A wafer robot's shoulder turns in this part, which also closes the drum (132 mm outside, 126 mm bore). Measured from the drum's top edge, two 30 x 55 x 13 mm bearings lie at −8 to +5 mm and −50 to −37 mm, the lower one under a wave spring 2.4 mm high that preloads it with 150 N; the shaft's 60 mm flange begins at +7 mm, and four M4 studs 6 mm long carry the motors from −5 mm on a 100 mm circle, 45° from an 8 mm stop pin at 51 mm radius, with an M5x0.5 home switch at 41 mm radius, 90° clockwise from the pin seen from above. Six M3x8 countersunk screws through the drum's wall hold the part at −5 mm, 60° apart, one of them in line with the home switch. The arm weighs 28 N, tilts the shaft with up to 2.8 N m and can push on the pin with 3 N m; wafers pass above in ISO class 3 air; 100 a year.

Lid and bearing boss are one turned piece of 6061-T6. Only 7 mm are free above the drum's edge, so the 64 mm boss hangs down inside. The bearings' centres are 42 mm apart, and the arm's 2.8 N m loads each with 2.8 / 0.042 = 67 N.

The upper ring is lightly pressed in, and a 3 mm wide shoulder under it carries the arm. The lower seat has 0.01 mm of play, so that its ring can slide under the wave spring. The lid ends 1 mm below the shaft's flange, which covers the upper bearing.

The web is 11 mm thick. The blind holes for the M4 studs end 1.1 mm short of its top, so they do not open toward the wafer. The stop pin takes 3 N m / 51 mm = 59 N in a press fit. A spigot of 125.9 mm, 10 mm long, centres the lid in the drum.

CAD program (build123d, mm):

```python
"""Drive housing. Its z = 0 is the boss's lower end, 50 mm below the drum's top edge.
HOUSING_TOP, DRUM_TOP and the names in _Z are heights in the whole robot."""

import math
from typing import NamedTuple
from build123d import *

UP = Vector(0, 0, 1)
DOWN = Vector(0, 0, -1)
RIGHT = Vector(1, 0, 0)
BACK = Vector(0, 1, 0)
ZERO = Vector(0, 0, 0)
CUT = Mode.SUBTRACT
PITCH = {2: 0.4, 3: 0.5, 4: 0.7, 5: 0.8, 8: 1.25}
CAP = "ISO4762"
FLAT = "ISO10642"
B6006 = (30, 55, 13)
STUD_L = 6
LEAD_IN = 0.5
RING_PRESS = 0.006
RING_PLAY = 0.01
PIN_PRESS = 0.02


class Wave(NamedTuple):
    """A wave spring of one turn, its free and its working height, and its force there."""
    inside: float
    outside: float
    thick: float
    waves: int
    free: float
    work: float
    newtons: float


FLOOR_Z = 115
DRUM_D = 132
FLOOR_RIM = 18
DRUM_SEAT = 126
SPIGOT_D = 125.9
SPIGOT_L = 10
SPIGOT_BORE = 112
HOUSING_TOP, HOUSING_RIM, HOUSING_WEB, HOUSING_H, BOSS_D, BOSS_BORE = 448, 6, 11, 56, 64, 49
PILLAR_L = 85
PILLAR_CIRCLE = 100
MOTOR_PLATE_T = 6
STOP_R = 51
STOP_PIN = (8, 14)
PROBE_R = 41
PROBE_D = 5
DRUM_Z = FLOOR_Z + FLOOR_RIM
DRUM_TOP = HOUSING_TOP - HOUSING_RIM
HOUSING_Z = HOUSING_TOP - HOUSING_H
MOTOR_PLATE_Z = HOUSING_TOP - HOUSING_WEB - PILLAR_L - MOTOR_PLATE_T
DRUM_AT, FLOOR_AT, HOUSING_AT, MOTOR_PLATE_AT = (UP * z for z in (DRUM_Z, FLOOR_Z, HOUSING_Z, MOTOR_PLATE_Z))
STOP_PIN_AT, SHOULDER_PROBE_AT = BACK * STOP_R, RIGHT * PROBE_R
SHOULDER_WAVE = Wave(47.3, 54.8, 0.6, 4, 4, 2.4, 150)


def radial(angle):
    return Vector(math.cos(math.radians(angle)), math.sin(math.radians(angle)), 0)


def circle(d, count, first, centre):
    return [centre + radial(first + 360 * k / count) * d / 2 for k in range(count)]


class Screws(NamedTuple):
    """Like screws. mouths: where they enter the tapped piece; way: toward the heads (None: away from the
    shoulder axis); grip: from the mouth to the head's seat; sunk: depth of the counterbore."""
    kind: str
    m: int
    length: int
    mouths: list
    way: Vector
    grip: float
    sunk: float = 0

    def axes(self, origin=ZERO):
        return [(Vector(p) - origin, Vector(*tuple(p)[:2]).normalized() if self.way is None else self.way) for p in self.mouths]

    def only(self, *which):
        return self._replace(mouths=[self.mouths[k] for k in which])


FLOOR_SCREWS = Screws(FLAT, 3, 8, circle(DRUM_SEAT, 3, 75, UP * (DRUM_Z + SPIGOT_L / 2)), None, (DRUM_D - DRUM_SEAT) / 2 - 0.2)
HOUSING_SCREWS = FLOOR_SCREWS._replace(mouths=circle(DRUM_SEAT, 6, 0, UP * (DRUM_TOP - SPIGOT_L / 2)))
PILLARS = circle(PILLAR_CIRCLE, 4, 45, UP * (HOUSING_TOP - HOUSING_WEB))
PILLAR_SCREWS = Screws(CAP, 4, 12, [p + DOWN * PILLAR_L for p in PILLARS], DOWN, MOTOR_PLATE_T)


def on(point, way, x=None):
    """A place whose z points along way."""
    return Location(Plane(origin=point, x_dir=x, z_dir=way))


def rod(d, length, start=ZERO, way=UP, mode=Mode.ADD):
    with Locations(on(start, way)):
        Cylinder(d / 2, length, align=(Align.CENTER, Align.CENTER, Align.MIN), mode=mode)


def bore(d, depth, start=ZERO, way=UP):
    rod(d, depth, start, way, CUT)


def cone(d0, d1, length, start, way, mode=Mode.ADD):
    with Locations(on(start, way)):
        Cone(d0 / 2, d1 / 2, length, align=(Align.CENTER, Align.CENTER, Align.MIN), mode=mode)


def drill(d, depth, start, way):
    """A blind hole that ends in the drill's point."""
    bore(d, depth, start, way)
    cone(d, 0, 0.3 * d, Vector(start) + way * depth, way, CUT)


def turned(*corners, mode=Mode.ADD):
    """A solid about z through the corners (diameter, z), closed to the axis at both ends."""
    with BuildSketch(Plane.XZ) as half:
        Polygon((0, corners[0][1]), *[(d / 2, z) for d, z in corners], (0, corners[-1][1]), align=None)
    revolve(half.sketch, Axis.Z, mode=mode)


def seat(d, depth, start, way):
    """A fitting bore with a lead-in at its mouth."""
    bore(d, depth, start, way)
    cone(d + 2 * LEAD_IN, d, LEAD_IN, start, way, CUT)


def thread(m, reach, start, way):
    """A blind tapped hole for a screw that goes in by reach."""
    depth = math.ceil(2 * (reach + 1.5 * PITCH[m])) / 2
    bore(m, depth, start, way)
    drill(m - PITCH[m], depth + 2 * PITCH[m], start, way)


def tapped(screws, origin, through=None):
    with Locations(*[on(mouth, way) for mouth, way in screws.axes(origin)]):
        if through:
            bore(screws.m, through, ZERO, DOWN)
        else:
            thread(screws.m, screws.length - screws.grip, ZERO, DOWN)


_, outside, width = B6006
rim, web = HOUSING_H - HOUSING_RIM, HOUSING_H - HOUSING_WEB
with BuildPart() as part:
    turned((BOSS_D, 0), (BOSS_D, web), (SPIGOT_BORE, web), (SPIGOT_BORE, rim - SPIGOT_L), (SPIGOT_D - 2 * LEAD_IN, rim - SPIGOT_L),
           (SPIGOT_D, rim - SPIGOT_L + LEAD_IN), (SPIGOT_D, rim), (DRUM_D, rim), (DRUM_D, HOUSING_H - 1), (DRUM_D - 2, HOUSING_H))
    bore(BOSS_BORE, HOUSING_H)
    seat(outside + RING_PLAY, width + SHOULDER_WAVE.work, ZERO, UP)  # this ring slides under the preload spring
    seat(outside - RING_PRESS, width + 1, UP * HOUSING_H, DOWN)
    with Locations(*[at - HOUSING_AT for at in PILLARS]):
        thread(PILLAR_SCREWS.m, STUD_L, ZERO, UP)
    tapped(HOUSING_SCREWS, HOUSING_AT)
    bore(STOP_PIN[0] - PIN_PRESS, HOUSING_WEB, STOP_PIN_AT + UP * HOUSING_H, DOWN)
    bore(PROBE_D, HOUSING_WEB, SHOULDER_PROBE_AT + UP * HOUSING_H, DOWN)  # M5x0.5

result = part.part
```
